This part passes the push of a hand lever into the sliding carriage of a potato cutter.

- Seat: a flat round face on the back of an aluminium carriage, 52 mm across. Datum is the centre of that face.
- Lever pin: 7.92 mm, to turn in an 8 mm hole, horizontal and crosswise, 24 mm behind the face and level with its centre.
- The lever's eye with its bushes is 15.6 mm wide and turns through 102 degrees on the pin.
- Two M5 threads are available in the carriage, 18.5 mm above and below the centre.
- Load: 1,500 N of push with up to 430 N up or down at the pin. The return stroke only drags the carriage back.
- The pin turns in this part without a bush, wet with juice and washing water.
- 4,000 a year.

A steel pin turning in bare aluminium would wear the holes, so I make this a separate stainless piece. Investment casting in 304 gives the two ears and their fillets in one go, and only the holes need machining.

The base is a disc 50 mm across and 4 mm thick. The side force tries to tip it: 430 × 24 = 10.3 N·m. The push of 1,500 N moves off centre by only 7 mm to balance that, well inside the disc's 25 mm radius. So the seat carries the work, and the two M5 screws mainly pull on the return stroke.

The ears stand 16 mm apart, which leaves the lever's eye 0.4 mm of side play. Each is 5.5 mm thick and rounded at 9.5 mm about the pin. Bearing pressure is about 1,560 / (2 × 8 × 5.5) = 18 MPa. The screw holes lie above and below the ears, where a screwdriver reaches them.

The model, in OpenSCAD:

```openscad
// Clevis.

$fn = 96;

AXIS_Z = 125; // height of the seat's centre above the cutter's feet
SCREW_HOLE_D = 5.5;
PIN_D = 8;
PIVOT = [166, AXIS_Z]; // x, z of the pin in the clevis
CARRIAGE_X = 196;
CONE_Z = -6;
CLEVIS_R = 25;
CLEVIS_T = 4;
CLEVIS_SCREW = 18.5; // two screws
CLEVIS_X = CARRIAGE_X + CONE_Z;
EAR_T = 5.5;
EAR_R = 9.5;
EAR_GAP = 16;
RIM_FILLET = 1.2;
EAR_FILLET = 1.5;

reach = CLEVIS_X - PIVOT[0];
eps = 0.01;

function arc(centre, r, from, to, steps = $fn / 4) = [
    for (i = [0 : steps])
        let (a = from + (to - from) * i / steps)
            centre + r * [cos(a), sin(a)]
];

module plate() {
    rotate_extrude()
        polygon(concat(
            [[0, 0], [CLEVIS_R, 0]],
            arc([CLEVIS_R - RIM_FILLET, CLEVIS_T - RIM_FILLET], RIM_FILLET, 0, 90),
            [[0, CLEVIS_T]]
        ));
}

// Upright strip with a filleted foot, sunk into the plate.
module footed_strip(width, top) {
    foot = width / 2 + EAR_FILLET;
    half = concat(
        [[0, top], [width / 2, top]],
        arc([foot, CLEVIS_T + EAR_FILLET], EAR_FILLET, 180, 270),
        [[foot, CLEVIS_T / 2], [0, CLEVIS_T / 2]]
    );
    polygon(concat(
        half,
        [for (i = [len(half) - 2 : -1 : 1]) [-half[i][0], half[i][1]]]
    ));
}

// The two profiles cross, so the foot fillets meet in mitres.
module ear() {
    intersection() {
        rotate([90, 0, 90])
            linear_extrude(4 * EAR_T, center = true) {
                footed_strip(2 * EAR_R, reach);
                translate([0, reach]) circle(EAR_R);
            }
        rotate([90, 0, 0])
            linear_extrude(4 * EAR_R, center = true)
                footed_strip(EAR_T, reach + EAR_R + 1);
    }
}

// z points away from the carriage.
module clevis_casting() {
    plate();
    for (side = [1, -1])
        translate([side * (EAR_GAP + EAR_T) / 2, 0, 0]) ear();
}

module pin_hole() {
    translate([0, 0, reach])
        rotate([0, 90, 0])
            cylinder(d = PIN_D, h = 2 * CLEVIS_R, center = true);
}

module clevis() {
    difference() {
        clevis_casting();
        for (y = [-CLEVIS_SCREW, CLEVIS_SCREW])
            translate([0, y, -eps])
                cylinder(d = SCREW_HOLE_D, h = CLEVIS_T + 2 * eps);
        pin_hole();
    }
}

clevis();
```
